A microscope's stage hangs in front of a vertical focus slide, and this bracket joins the two. Measure forward from the slide's front face and down from the stage bed's underside.

- Focus slide: face 16 mm wide, with M4 threaded holes on the centreline at 6 and 40 mm down. Fixed guide rails flank it, 1 mm further back.
- Stage bed: flat, with two M4 clearance holes 8 mm forward and 12 mm either side.
- Loads: 10 N on the stage's front edge, 160 mm forward, and 9 N of stage weight at about 70 mm.
- Room: the base comes to 59.5 mm below the bed at the lowest position. A swinging filter leaves about 17.5 mm forward at the sides, more at the middle, and 20.5 mm to the left of centre.
- The bed must sit square to the slide.
- 2,000 a year.

Both joints want flat faces at right angles and as much spread as the room allows. I saw the bracket from 6061 profile with a slightly bowed front, then mill the faces that take slide and bed. It is anodised black.

It is 57 mm high, which leaves 2.5 mm above the base, and 40 mm wide. The depth is 16 mm at the sides and 17.5 mm in the middle, just inside the filter's path.

The bed joint works hardest. The loads tip the bed about the bracket's front edge, 8 mm ahead of the screws: about 1,900 N mm / 8 / 2 = 120 N in each M4. Their threads are 10 mm deep.

The two screws to the slide go in from the front. Their heads sit in 7.5 mm bores, below the surface, with 10.5 mm of metal under them.

The model, in build123d:

```python
"""Stage bracket. x runs forward, y to the user's right and z up; the slide's front face is at x = -74, the bed's underside at z = 130."""

from collections import namedtuple
from build123d import *

X = Vector(1, 0, 0)
Z = Vector(0, 0, 1)
CUT = Mode.SUBTRACT
PITCH = {2: 0.4, 2.5: 0.45, 3: 0.5, 4: 0.7, 5: 0.8}
Bore = namedtuple("Bore", "at along d depth tap tap_depth sink ream flat", defaults=(0, 0, 0, 0, False))


def at(point, z=Z, x=None):
    return Plane(origin=point, x_dir=x, z_dir=z).location


def tapped(point, along, m, depth):
    return Bore(Vector(point), along, round(m - PITCH[m], 2), depth + 3 * PITCH[m], m, depth)


def clear(point, along, m, depth, sunk=False):
    return Bore(Vector(point), along, m + 0.4, depth, sink=round(2.24 * m + 0.1, 1) * sunk)


def counterbored(point, along, m, head, depth):
    return [clear(point, along, m, depth), Bore(Vector(point), along, 1.5 * m + 1.5, head, flat=True)]


SLIDE_FACE = -74
BRACKET_W, BRACKET_FACE, BRACKET_LOW, BRACKET_BOLTS, BRACKET_SEAT = 40, -58, 73, (90, 124), -63.5
BED_Z = (130, 138)
BED_BOLTS = [(-66, -12), (-66, 12)]
BRACKET_HOLES = [tapped((x, y, BED_Z[0]), -Z, 4, 10) for x, y in BED_BOLTS]
BRACKET_BORES = [b for z in BRACKET_BOLTS for b in counterbored((BRACKET_SEAT + 7, 0, z), -X, 4, 7, 18)]


def turned(z, outside, bore=(), edge=0.3):
    """A round piece from z upward. A step is (diameter, up to z), a cone (diameter, diameter, up to z). Square corners are broken."""
    def corners(steps):
        lows = [z, *(step[-1] for step in steps)]
        return [Vector(d / 2, h) for low, step in zip(lows, steps) for d, h in ((step[0], low), (step[-2], step[-1]))]

    top, inside = outside[-1][-1], corners(bore or [(0, outside[-1][-1])])
    ring = corners(outside) + inside[::-1]
    ring = [p for p, q in zip(ring, ring[1:] + ring[:1]) if p != q]
    points = []
    for before, p, after in zip(ring[-1:] + ring, ring, ring[1:] + ring[:1]):
        a, b = p - before, after - p
        square = edge and p.X and (p.Y in (z, top) or p not in inside) and a.normalized().cross(b.normalized()).Z > 0.999 and min(a.length, b.length) > 2.5 * edge
        points += [p - a.normalized() * edge, p + b.normalized() * edge] if square else [p]
    with BuildPart() as piece:
        with BuildSketch(Plane.XZ):
            Polygon(*points, align=None)
        revolve(axis=Axis.Z)
    return piece.part


def drill(holes):
    for h in holes:
        d = h.ream or h.d
        wide = h.tap or d
        steps = [(h.sink, wide, (h.sink - wide) / 2)] * bool(h.sink) + [(h.tap, h.tap_depth)] * bool(h.tap)
        add(at(h.at, h.along) * turned(-0.5, [(h.sink or wide, 0), *steps, (d, h.depth), (d, 0, h.depth + 0.3 * d * (not h.flat))], edge=0), mode=CUT)


def bracket_outline():
    with BuildSketch() as sketch:
        with BuildLine():
            front = SagittaArc((BRACKET_FACE, -BRACKET_W / 2), (BRACKET_FACE, BRACKET_W / 2), -1.5)
            Polyline(front @ 1, (SLIDE_FACE, BRACKET_W / 2), (SLIDE_FACE, -BRACKET_W / 2), front @ 0)
        make_face()
    return sketch.sketch


with BuildPart() as bracket:
    with BuildSketch(Plane.XY.offset(BRACKET_LOW)):
        add(bracket_outline())
    extrude(amount=BED_Z[0] - BRACKET_LOW)
    drill(BRACKET_HOLES + BRACKET_BORES)

result = bracket.part
```
